The root joins a folding rotor arm to a drone's frame. Datum: middle of the hinge pin; x along the open arm, y toward the lock, z up the pin.

- Hinge: 12 mm pin. The frame's two eyes, 28 mm across, fill z ±25.75.
- Open, the root bears on the frame's face at x = 0, which spans about z -30 to 33. A 38 mm square cable window is centred at y 43.
- Arm: carbon tube 50 x 46, axis through y 36, dropping 16.9 degrees, starting 73 mm along. Cross holes for M5 lie 44 mm from its end, turned 9.3 degrees about the tube (+y side down).
- Lock lever: 5 mm pin at (40, 92), in a lever slot 9.8 wide; its 5 mm catch pin enters at (41, 78.5).
- Loads: 470 N up at 731 mm; lock pull 2.24 kN, and 3.1 kN for a moment as it closes.
- A cable bundle, hose and lead pass inside.
- Outdoors; 40,000 a year.

Lift dominates: 470 N x 0.731 m = 344 N m. The faces meet at the top, so the lower fork cheek pulls with 344 N m / 63 mm = 5.5 kN. Across the pin hole it has 16 x 7.6 mm, which gives 45 MPa. Gussets lead this pull into the top and bottom of the box behind.

A hollow shape with this many directions, at this volume, suits die-cast A380. The die parts in the plane through the arm's axis, parallel to the pin; the box is cored from the stop face and the socket from the other end, which also makes the way for cables and hose.

Machining is kept to what must fit: the fork is milled to 52 mm, the pin holes are reamed, and the socket is bored to 50.2 mm over 64 mm of length, for a 0.1 mm glue line. Two M5 screws key the tube. The lever's lug thins with the draft to about 8.4 mm at the lever's pin.

The model, in CadQuery:

```python
"""Rear left arm root."""

import math
import cadquery as cq

BOTH = (1, -1)
Z = cq.Vector(0, 0, 1)
DRAFT = 1
STOCK = 0.4  # left on cast faces that are machined
GLUE_LINE = 0.1
GATE_PAD = 0.3  # the flat on which a wide gate is trimmed
PIVOT_D = 12
ARM_OFFSET = 36
EAR_R = 14
FORK_HALF = 26
EAR_HALF = 34.2
ROOT_HALF = 30
ROOT_SIDE, ROOT_COLLAR, ROOT_BODY, ROOT_SEAT, ROOT_END = 66, 21, 68, 73, 137
FORK_DEPTH, FORK_END, FORK_R, FORK_DRAFT = 17, 21, 7.5, 0.6
LEVER_AT = (40, 92)
LEVER_PIN = 5
PLUNGER_D = 5
SAFETY_AT = (1, -13.5)  # from the lever's pin
LUG_HALF, LUG_END, GUSSET_END = 4.5, 57, 56
RISE, ROLL = -16.9, 9.3
TUBE_D, TUBE_BORE, SOCKET_D = 50, 46, 57
SOCKET_BORE, SOCKET_CORE = TUBE_D + 2 * GLUE_LINE, TUBE_D - 1.5  # bored, and as cast at the seat
KEY_R = 32
ROOT_KEY = 117
SIDE = cq.Location(cq.Plane.named("XZ"))  # sketches in (x, z); its normal is -y
END_ON = cq.Location(cq.Plane.named("YZ"))  # sketches in (y, z); its normal is +x
HERE = cq.Location((0, 0, 0))
RISEN = cq.Location((0, 0, 0), (0, 1, 0), -RISE)
ALONG = RISEN * END_ON
# The arm tube's axis, seen from the hinge
KNEE = cq.Location((0, ARM_OFFSET, 0)) * RISEN * cq.Location((0, 0, 0), (1, 0, 0), -ROLL)
SOCKET = KNEE * END_ON
# the die's parting; sketches in (x, -z)
ROOT_MIDDLE = cq.Location(cq.Plane((0, ARM_OFFSET, 0), (1, 0, 0), (0, 1, 0)))


def polar(r, angle):
    return r * math.cos(math.radians(angle)), r * math.sin(math.radians(angle))


def slope(angle):
    return math.tan(math.radians(angle))


def rect(length, width, x=0, y=0):
    return [(x + i * length / 2, y + j * width / 2) for i, j in ((-1, -1), (1, -1), (1, 1), (-1, 1))]


def span(x0, x1, y0, y1):
    return [(x0, y0), (x1, y0), (x1, y1), (x0, y1)]


def whole(half):
    """An outline from its half at y > 0."""
    return half + [(x, -y) for x, y in reversed(half)]


def outline(points, r, inset, z):
    """A wire: the convex polygon with corners of radius r, drawn in by inset."""
    corners = [cq.Vector(x, y, z) for x, y in points]
    pairs = list(zip(corners, corners[1:] + corners[:1]))
    turn = math.copysign(1, sum(a.cross(b).z for a, b in pairs))
    normals = [(b - a).normalized().cross(Z) * turn for a, b in pairs]
    radius = r - inset if r else 0
    arcs, edges = [], []
    for k, corner in enumerate(corners):
        n0, n1 = normals[k - 1], normals[k]
        centre = corner - (n0 + n1) * ((inset + radius) / (1 + n0.dot(n1)))
        arcs.append([centre + n * radius for n in (n0, (n0 + n1).normalized(), n1)])
    for k, arc in enumerate(arcs):
        edges.append(cq.Edge.makeLine(arcs[k - 1][2], arc[0]))
        if r:
            edges.append(cq.Edge.makeThreePointArc(*arc))
    return cq.Wire.assembleEdges(edges)


def pad(points, z0, z1, r=0, draft=DRAFT, at=HERE):
    """The outline at z0, drawn out to z1 and narrowing by the draft."""
    wires = [outline(points, r, 0, z0), outline(points, r, abs(z1 - z0) * slope(draft), z1)]
    return cq.Workplane(obj=cq.Solid.makeLoft(wires, True).moved(at))


def block(points, z0, z1, at=HERE):
    body = cq.Workplane("XY", origin=(0, 0, z0)).polyline(points).close().extrude(z1 - z0)
    return cq.Workplane(obj=body.val().moved(at))


def boss(x, d, z0, z1, draft, at):
    """A round boss or cored hole: d across at z0, narrowing toward z1."""
    height = abs(z1 - z0)
    out = cq.Vector(0, 0, math.copysign(1, z1 - z0))
    return cq.Solid.makeCone(d / 2, d / 2 - height * slope(draft), height, cq.Vector(x, 0, z0), out).moved(at)


def section(half, side):
    return whole([
        (-EAR_R, half - (ARM_OFFSET + EAR_R) * slope(DRAFT)),
        (ARM_OFFSET, half),
        (side - 8, min(half, ROOT_HALF) - 0.5),
        (side, min(half, ROOT_HALF) - 8),
    ])


def root_casting():
    """A collar with the fork, and a box with the lever's lug that runs into the tube's socket."""
    box = (
        block(section(ROOT_HALF - 1, ROOT_SIDE), -15, ROOT_BODY, at=ALONG)
        .intersect(block(
            [(-15, FORK_DEPTH - 1), (ROOT_BODY - 1, FORK_DEPTH - 1), (ROOT_BODY, ARM_OFFSET), (ROOT_BODY - 1, ROOT_SIDE), (-15, ROOT_SIDE)],
            -40, 40, at=RISEN,
        ))
        .cut(cq.Workplane("YZ", origin=(4, 0, 0)).rect(300, 300).extrude(-100))
    )

    (x, y), foot = LEVER_AT, ROOT_SIDE - 3
    lug = pad(
        span(0, ROOT_BODY, -LUG_HALF - 0.2, LUG_HALF + 0.2), foot - ARM_OFFSET, y + 6 - ARM_OFFSET, at=ROOT_MIDDLE
    ).intersect(block(
        [(6, foot), (LUG_END, foot), (x + 14, y - 7), (x + 5, y + 5.5), (x - 5.3, y + 5.5), (x - 5.6, y - 10)], -10, 10
    ))

    part = (
        cq.Workplane("XY")
        .moveTo(*polar(EAR_R, -30))
        .lineTo(ROOT_COLLAR - 0.6, 7)
        .lineTo(ROOT_COLLAR, ARM_OFFSET)
        .lineTo(ROOT_COLLAR - 0.6, ROOT_SIDE + 1)
        .lineTo(0, ROOT_SIDE + 1)
        .lineTo(0, EAR_R)
        .threePointArc(polar(EAR_R, 210), polar(EAR_R, -30))
        .close()
        .extrude(EAR_HALF, both=True)
        .intersect(block(section(EAR_HALF, ROOT_SIDE + 1), -EAR_R, ROOT_COLLAR, at=END_ON))
        .union(box)
    )

    for s in BOTH:  # the gussets lead the ears' pull into the box's top and bottom
        lean = -s * slope(RISE)
        near, far = EAR_HALF - 0.5, ROOT_HALF - 0.5 + GUSSET_END * lean
        gusset = pad(
            [(EAR_R, s * FORK_HALF), (GUSSET_END, s * (far - 7)), (GUSSET_END, s * far), (EAR_R, s * near)],
            0, -EAR_R - ARM_OFFSET, at=ROOT_MIDDLE,
        ).intersect(block(
            [(8, 4.6 - EAR_R), (GUSSET_END, FORK_DEPTH), (GUSSET_END, ARM_OFFSET), (8, ARM_OFFSET)], -60, 60
        ))
        part = part.union(gusset)
    part = part.union(lug)

    socket = (
        cq.Workplane("XZ")
        .polyline([
            (0, 52),
            (SOCKET_D / 2 - 9, 52),
            (SOCKET_D / 2, ROOT_BODY + 2),
            (SOCKET_D / 2, ROOT_END - 9),
            (SOCKET_D / 2 + 1.5, ROOT_END - 7),
            (SOCKET_D / 2 + 1.5, ROOT_END),
            (0, ROOT_END),
        ])
        .close()
        .revolve(360, (0, 0, 0), (0, 1, 0))
    )
    part = part.union(socket.val().moved(SOCKET))

    ax, az = polar(1, RISE)
    axis = cq.Vector(ax, 0, az)
    end = cq.Vector(0, ARM_OFFSET, 0) + axis * (ROOT_END - 0.1)
    for s in BOTH:
        part = part.union(boss(ROOT_KEY, 17, s * (KEY_R - 7), s * KEY_R, 22, KNEE * SIDE))
        # the socket's end is drafted both ways from the parting
        part = part.cut(cq.Solid.makeCylinder(60, 10, end, axis + cq.Vector(0, s * slope(DRAFT), 0)))

    part = part.union(block(
        rect(13, 3.4, 0, SOCKET_D / 2 - 0.5), ROOT_END - 1, ROOT_END + GATE_PAD, at=cq.Location((0, ARM_OFFSET, 0)) * ALONG
    ))
    part = part.cut(pad(
        span(-30, FORK_END - STOCK, STOCK - FORK_HALF, FORK_HALF - STOCK),
        -EAR_R - 1 - ARM_OFFSET, FORK_DEPTH - STOCK - ARM_OFFSET, r=FORK_R, draft=FORK_DRAFT, at=ROOT_MIDDLE,
    ))
    part = part.cut(pad(rect(42, 51, ARM_OFFSET + 5), -10, ROOT_BODY - 5, r=9, at=ALONG))
    tilt = -9 * slope(RISE)  # the collar is cored out where the ears meet it
    part = part.cut(pad(span(FORK_DEPTH + 2.6, ARM_OFFSET - 3, -26.2, 26.2), -10, 45, r=2, at=ALONG))
    core = whole([(FORK_DEPTH + 2.2, 27.8), (ARM_OFFSET + 5, 27.8), (ROOT_SIDE - 9, 24.6)])
    part = part.cut(pad([(y, z + tilt / 2) for y, z in core], -12, 11 - abs(tilt), r=2, at=ALONG))
    part = part.cut(boss(0, SOCKET_CORE, ROOT_SEAT, ROOT_END, -0.5, SOCKET))
    return part.cut(boss(0, TUBE_BORE - 2, ROOT_SEAT, ROOT_BODY - 5, DRAFT, SOCKET))


def arm_root():
    cheeks = (  # the fork's cheeks
        cq.Workplane("XY")
        .box(FORK_END + 30, FORK_DEPTH + EAR_R + 1, 2 * FORK_HALF, centered=False)
        .translate((-30, -EAR_R - 1, -FORK_HALF))
        .edges("|Y")
        .fillet(FORK_R)
    )
    bore = cq.Solid.makeCylinder(
        SOCKET_BORE / 2, ROOT_END + 1 - ROOT_SEAT, cq.Vector(0, 0, ROOT_SEAT), Z
    ).moved(SOCKET)
    pivot = cq.Workplane("XY").circle(PIVOT_D / 2).extrude(EAR_HALF + 0.5, both=True)
    pin = cq.Workplane("XY").center(*LEVER_AT).circle(LEVER_PIN / 2).extrude(LUG_HALF + 0.5, both=True)
    safety = (
        cq.Workplane("XY")
        .center(LEVER_AT[0] + SAFETY_AT[0], LEVER_AT[1] + SAFETY_AT[1])
        .circle((PLUNGER_D + 0.4) / 2)
        .extrude(LUG_HALF + 0.5, both=True)
    )
    keys = cq.Workplane("XZ").center(ROOT_KEY, 0).circle(5 / 2).extrude(KEY_R + 0.5, both=True)
    return (
        root_casting()
        .cut(cheeks)
        .cut(bore)
        .cut(pivot)
        .cut(pin)
        .cut(safety)
        .cut(keys.val().moved(KNEE))
    )


result = arm_root()
```
